Above each service door of an outdoor generator canopy is an air grille. A screen behind it should stop driven rain and the straight path for sound, and still let the air through.
- Datum: the grille's centre, on the outer face of the 2 mm wall.
- The grille has 17 x 4 square holes of 24 mm at 32 mm pitch. They reach 268 mm to each side and 60 mm up and down.
- The upper three rows must be screened. The lowest row, from 36 to 60 mm below the centre, may stay open.
- Air has to leave downward.
- The wall panel is 60 mm deep, with flanges 108 mm above and 90 mm below the centre; the screen stays between them.
- It carries only its own weight and the air's push.
- 800 are needed a year.

One bend is enough here. A 2 mm DC01 strip, cut by laser, gets a flange along its top that is welded to the back of the wall; the rest hangs behind the holes. It is powder coated together with the wall.

The plate hangs 26 mm behind the sheet. Air from the upper three rows turns down through a slot of 26 x 560 = 14,600 mm², and some leaves by the open ends. Rain that comes through the upper two rows at up to 45° below level strikes the plate and runs down it. The third row is covered only against flatter rain: its holes end 7 mm above the plate's lower edge and 26 mm in front of it, so rain steeper than about 15° can pass under the edge, as it does through the open lowest row. Driven rain is mostly steeper than that, so the third row misses its need. The plate must reach 20 mm lower, to 55 mm below the centre: 27 mm of cover across the 26 mm gap then stops rain of up to 45° there too. Most of the lowest row will then breathe through the slot as well, and 35 mm stay free between the plate's edge and the lower flange.

At 560 mm long it passes the outermost holes by 12 mm on each side. The flange's underside lies 68 mm above the centre, 8 mm over the highest holes, so the weld has plain sheet to sit on. The lower edge ends 35 mm below the centre, just above the lowest row, which breathes freely.

With its back 30 mm behind the outer face, the screen uses half the wall's depth.

The model, in CadQuery:

```python
"""Header baffle. Screens a header's grille, and is open below."""

import cadquery as cq

SHEET = 2

# The section of the folded strip, bent to an inner radius of one thickness
result = (
    cq.Workplane("YZ")
    .moveTo(30, -35)
    .lineTo(30, 70 - 2 * SHEET)
    .tangentArcPoint((30 - 2 * SHEET, 70), relative=False)
    .lineTo(SHEET, 70)
    .lineTo(SHEET, 70 - SHEET)
    .lineTo(30 - 2 * SHEET, 70 - SHEET)
    .tangentArcPoint((30 - SHEET, 70 - 2 * SHEET), relative=False)
    .lineTo(30 - SHEET, -35)
    .close()
    .extrude(280, both=True)
)
```
